This pin pushes mouldings off the core of an injection mould. Heights are from the ejector plate's face, which backs the pin.

- Tip at 160 mm, +2/0; its face is cavity wall and must leave no raised ring. Fitters cut off up to 40 mm.
- Retainer on the datum: counterbore 18 mm across, 8.05 mm deep, corner radius up to 0.4 mm; then a 13 mm hole, countersunk 0.5 mm x 45 degrees.
- Guide at the cavity end: 12 H7, up to 36 mm long. Diametral gap 0.04 mm at most, never zero.
- Guide and retainer up to 0.15 mm out of line; end play up to 0.12 mm.
- Loads: 11.3 kN back on the tip, 500 N return drag; stroke 50 mm. Ejector plate takes 80 MPa.
- Mould 200 °C, melt 350 °C; sliding greased or dry without galling.
- The shop hardens a piece once and can't anneal.
- 20,000 a year.

Sliding dry in a hot mould calls for a hard skin on a steel that keeps its temper. H13 bar is bought hardened to 44 HRC, turned and ground, then nitrided 0.1 mm deep, which uses the one hardening allowed.

The shank is 11.99 mm, within g6, so a new pin's gap in the H7 bore is between 0.006 and 0.035 mm. It is parallel up to the tip, so it can be cut anywhere in the last 40 mm. The tip is square and sharp, because a chamfer would fill with melt.

The 17 x 8 mm head is the bar's own diameter. It floats in the counterbore with 0.05 mm of nominal end play. Its 0.5 mm chamfers clear the corner radius and leave a 16 mm flat, which bears 11,300 / 201 = 56 MPa.

The 0.8 mm fillet avoids a sharp notch under the head. It ends 0.205 mm inside the countersink's mouth, enough for the 0.15 mm misalignment.

CAD program (build123d, mm):

```python
"""Ejector pin."""

from build123d import *

BORE_D = 12
FIT = 0.01  # g6 lies 0.006 to 0.017 under the bore
SHANK_D = BORE_D - FIT
LENGTH = 160  # ISO 6751 stock length; the tip's edge is sharp against flash, and its face is flat
HEAD_D = 17
HEAD_H = 8
CHAMFER = 0.5
NECK_R = 0.8  # fillet under the head, as in ISO 6751

with BuildPart() as pin:
    # Head
    with BuildSketch():
        Circle(HEAD_D / 2)
    extrude(amount=HEAD_H)
    chamfer(pin.edges().filter_by(GeomType.CIRCLE), CHAMFER)
    # Shank
    with BuildSketch(Plane.XY.offset(HEAD_H)):
        Circle(SHANK_D / 2)
    extrude(amount=LENGTH - HEAD_H)
    # Fillet under the head
    shoulder = pin.faces().filter_by(Plane.XY).sort_by(Axis.Z)[1]
    fillet(shoulder.inner_wires()[0].edges(), NECK_R)

result = pin.part
```
